In a servo's gear train, this pinion takes the torque of the first, plastic wheel and passes it to the second. 50,000 a year.

Datum: the pinion's lower end, z along its axis; sizes in mm.

- It turns freely on a fixed, hardened pin of 1.5 diameter, greased, at about 3,200 rpm.
- The plastic wheel is 1.7 wide, is moulded round it from z 0, and must never slip on it.
- It drives a steel wheel of 36 teeth, module 0.3, 20 degrees, profile shift -0.4, at 6.75 between centres and a ratio of 4:1. That wheel's face runs from z 2.1 to 3.2.
- Another gear on the same pin begins at z 3.6.
- Torque: 24 N mm with the motor stalled.

A ratio of 4:1 against 36 teeth gives nine teeth. So few would be badly undercut, so the profile is shifted out by 0.4, which matches the wheel's shift and keeps the centres at 6.75 mm.

The tooth force is 24 / 1.35 = 18 N. On 1.1 mm of common face, with a form factor of 0.3, that is about 180 MPa at the root. Only 0.33 mm of metal remains between root and bore, so I use 42CrMo4, hardened to 45 HRC.

It is turned from bar, bored 0.04 mm over the pin, and hobbed from end to end. The part inside the plastic wheel is first turned down to 2.7 mm, so the hob leaves stubs of teeth 0.25 mm high there. The plastic flows between them and is keyed without a separate knurl. The free teeth are 1.85 mm long, so they overlap the steel wheel at both faces.

CAD program (build123d, mm):

```python
"""First pinion."""

import math
from collections import namedtuple
from build123d import *

PRESSURE_ANGLE = 20
SHIFT = 0.4
BACKLASH = 0.015
Teeth = namedtuple("Teeth", "module count shift thinning depth", defaults=(BACKLASH, 2.25))
PINION_1 = Teeth(0.3, 9, SHIFT)


def tip_d(teeth):
    return teeth.module * (teeth.count + 2 + 2 * teeth.shift)


TOOTH_CHAMFER = 0.1
TIP_CHAMFER = 0.2
FACE_GAP, END_FLOAT = 0.4, 0.15  # gears that overlap keep 0.15 between their faces at the ends of their floats
END_PLAY = END_FLOAT / 3  # under, between and over the two gears of the centre pin
WHEEL_1_W = 1.7
WHEEL_2_W = 1.1
PINION_1_W = WHEEL_2_W + 2 * FACE_GAP - END_PLAY
BORE_1 = 2.7
RUN_PLAY = 0.04
Pin = namedtuple("Pin", "diameter length top")
CENTRE_PIN, SHORT_PIN = Pin(1.5, 12, 29.1), Pin(1.2, 7, 28.9)
PIN_BORE_1, PIN_BORE_2, PIN_BORE_3 = (pin.diameter + RUN_PLAY for pin in (CENTRE_PIN, SHORT_PIN, CENTRE_PIN))
PINION_1_BLANK = (PINION_1_W, BORE_1, WHEEL_1_W, PIN_BORE_1)


def polar(radius, angle):
    return radius * math.cos(angle), radius * math.sin(angle)


def gear_outline(teeth):
    """An involute wheel with a tooth on +x."""
    pitch_r = teeth.module * teeth.count / 2
    pressure = math.radians(PRESSURE_ANGLE)
    base_r, tip_r = pitch_r * math.cos(pressure), tip_d(teeth) / 2
    root_r = tip_r - teeth.depth * teeth.module
    thickness = teeth.module * (math.pi / 2 + 2 * teeth.shift * math.tan(pressure)) - teeth.thinning

    def half_angle(r):
        roll = math.acos(min(base_r / r, 1))
        return thickness / (2 * pitch_r) + math.tan(pressure) - pressure - math.tan(roll) + roll

    foot_r = max(base_r, root_r)
    radii = [foot_r + (tip_r - foot_r) * share for share in (0, 0.15, 0.4, 0.7, 1)]
    step = 2 * math.pi / teeth.count
    with BuildSketch(mode=Mode.PRIVATE) as outline:
        with BuildLine():
            for middle in (k * step for k in range(teeth.count)):
                for side in (-1, 1):
                    Spline([polar(r, middle + side * half_angle(r)) for r in radii])
                    if root_r < base_r:
                        Line(*(polar(r, middle + side * half_angle(base_r)) for r in (root_r, base_r)))
                ThreePointArc([polar(tip_r, middle + side * half_angle(tip_r)) for side in (-1, 0, 1)])
                ThreePointArc([polar(root_r, middle + a) for a in (half_angle(foot_r), step / 2, step - half_angle(foot_r))])
        make_face()
    return outline.sketch


def pinion_profile(teeth, width, shank_d, shank_l, bore):
    """Half the turned blank: the shank from z = 0, then the full teeth."""
    shank_r, tip_r, top, c = shank_d / 2, tip_d(teeth) / 2, shank_l + width, TOOTH_CHAMFER
    outside = [(shank_r - c, 0), (shank_r, c), (shank_r, shank_l), (tip_r, shank_l), (tip_r, top - TIP_CHAMFER), (tip_r - TIP_CHAMFER, top)]
    return [*outside, (bore / 2 + c, top), (bore / 2, top - c), (bore / 2, c), (bore / 2 + c, 0)]


def pinion(teeth, *blank):
    """A pinion hobbed from end to end, so that the stubs of its teeth key it in its wheel"""
    with BuildPart() as gear:
        with BuildSketch(Plane.XZ):
            Polygon(*pinion_profile(teeth, *blank), align=None)
        revolve(axis=Axis.Z)
        extrude(gear_outline(teeth), gear.part.bounding_box().max.Z, mode=Mode.INTERSECT)
    return gear.part


result = pinion(PINION_1, *PINION_1_BLANK)
```
